- Two a year: the side members of a lifting robot's head. Each joins a winch beam, a pulley beam and a short end piece into one frame.
- Datum: the rail's middle, on its underside. Minus is toward the goal.
- Winch beam: below, screws at +63.5 and +114.3 mm.
- Pulley beam: above on spacers, screws at −152.4 and −101.6 mm.
- End piece: below, screws at −215.9 and −203.2 mm.
- Screws are No. 8-32, in two rows 12.7 mm apart. A guide's foot also screws to the inner side, 6.35 mm up: at −12.7 and +12.7 mm on one rail, at −12.7 and 0 mm on the other.
- Load: 9 N down on the pulley beam, shared by two rails.
- Room: 450 mm of length, because the folded robot must fit a starting cube.
- The rail rides on a lift. Dry, indoors.

The load hardly matters. Between the winch beam and the end piece the rail spans about 298 mm, and 4.5 N at the pulley beam bends it with 0.27 N m. That is about 3.3 MPa in a channel with all its holes. What sets the shape is where things bolt on.

I take a channel 25.4 mm wide with 12.7 mm flanges, laser-cut from 1.3 mm 5052-H32 and bent. The web gives two rows of square holes 12.7 mm apart, with a third row between them, half a pitch on. The upright flanges give side faces for the guide's foot.

Thirty-five pitches make 444.5 mm. One more would be 457.2 mm, over the room. An odd number puts a hole at the middle and the last ones at ±215.9 mm, where the end piece needs them.

At 1.3 mm the holes stay 1.45 mm clear of the bends. Flange ends are rounded to 2 mm.

The model, in FreeCAD:

```python
"""Head rail."""

import FreeCAD as App
import Part
from FreeCAD import Vector

P = 12.7  # pitch of the hole grid
HOLE = 4.6  # square holes
T = 1.3  # wall and inner bend radius of the channel; 1.6 would pull the holes beside a bend
FLANGE = 12.7
NOTCH, NOTCH_EVERY = 1.5, 5  # half the diagonal of the diamonds that mark where to saw or break; holes from one to the next
CORNER = 2  # radius at the ends of flanges
X = Vector(1, 0, 0)


def notches(holes):
    """Where a channel's edges and bends are marked."""
    return [(k - holes / 2) * P for k in range(NOTCH_EVERY, holes, NOTCH_EVERY)]


def bent_diamond():
    """A diamond that was cut on a bend's line opens outward, along z from the bend's axis."""
    wires = []
    for r in (T / 2, 2.5 * T):
        wires.append(Part.makePolygon([
            Vector(NOTCH, 0, r), Vector(0, 1.05 * r, r), Vector(-NOTCH, 0, r), Vector(0, -1.05 * r, r), Vector(NOTCH, 0, r),
        ]))
    return Part.makeLoft(wires, True, True)


def rounded_block(length, width, height, z, radius):
    """Block along x that stands on z, with its two long bottom edges rounded."""
    block = Part.makeBox(length, width, height, Vector(-length / 2, -width / 2, z))
    edges = [e for e in block.Edges if abs(e.Length - length) < 0.01 and abs(e.CenterOfMass.z - z) < 0.01]
    return block.makeFillet(radius, edges)


def channel(wide, holes, rows=1):
    """Channel along x: the web's outer face lies on z = 0, and the flanges stand up, with so many rows of holes."""
    width, length, flange = wide * P, holes * P, rows * FLANGE
    outside = rounded_block(length, width, flange, 0, 2 * T)
    inside = rounded_block(length + 2 * P, width - 2 * T, flange, T, T)
    part = outside.cut(inside)
    ends = [e for e in part.Edges if abs(e.Length - T) < 0.01 and abs(e.CenterOfMass.z - flange) < 0.01]
    part = part.makeFillet(CORNER, ends)

    columns = [(i - (holes - 1) / 2) * P for i in range(holes)]
    web = [(x, (j - (wide - 1) / 2) * P) for x in columns for j in range(wide)]
    if wide == 2:  # the narrow channel has a middle row, half a pitch on
        web += [(x + P / 2, 0) for x in columns[:-1]]
    cuts = [Part.makeBox(HOLE, HOLE, 3 * T, Vector(x - HOLE / 2, y - HOLE / 2, -T)) for x, y in web]
    for x in columns:
        for j in range(rows):
            z = flange / 2 + (j - (rows - 1) / 2) * P
            cuts.append(Part.makeBox(HOLE, 2 * width, HOLE, Vector(x - HOLE / 2, -width, z - HOLE / 2)))

    for x in notches(holes):
        diamond = Part.makePolygon([
            Vector(x + NOTCH, -width, flange), Vector(x, -width, flange + NOTCH),
            Vector(x - NOTCH, -width, flange), Vector(x, -width, flange - NOTCH),
            Vector(x + NOTCH, -width, flange),
        ])
        cuts.append(Part.Face(diamond).extrude(Vector(0, 2 * width, 0)))
        for side in (-1, 1):
            place = App.Placement(Vector(x, side * (width / 2 - 2 * T), 2 * T), App.Rotation(X, -135 * side))
            cuts.append(bent_diamond().transformed(place.toMatrix()))
    return part.cut(cuts)


result = channel(2, 35)  # holes across and along
Part.show(result)
```
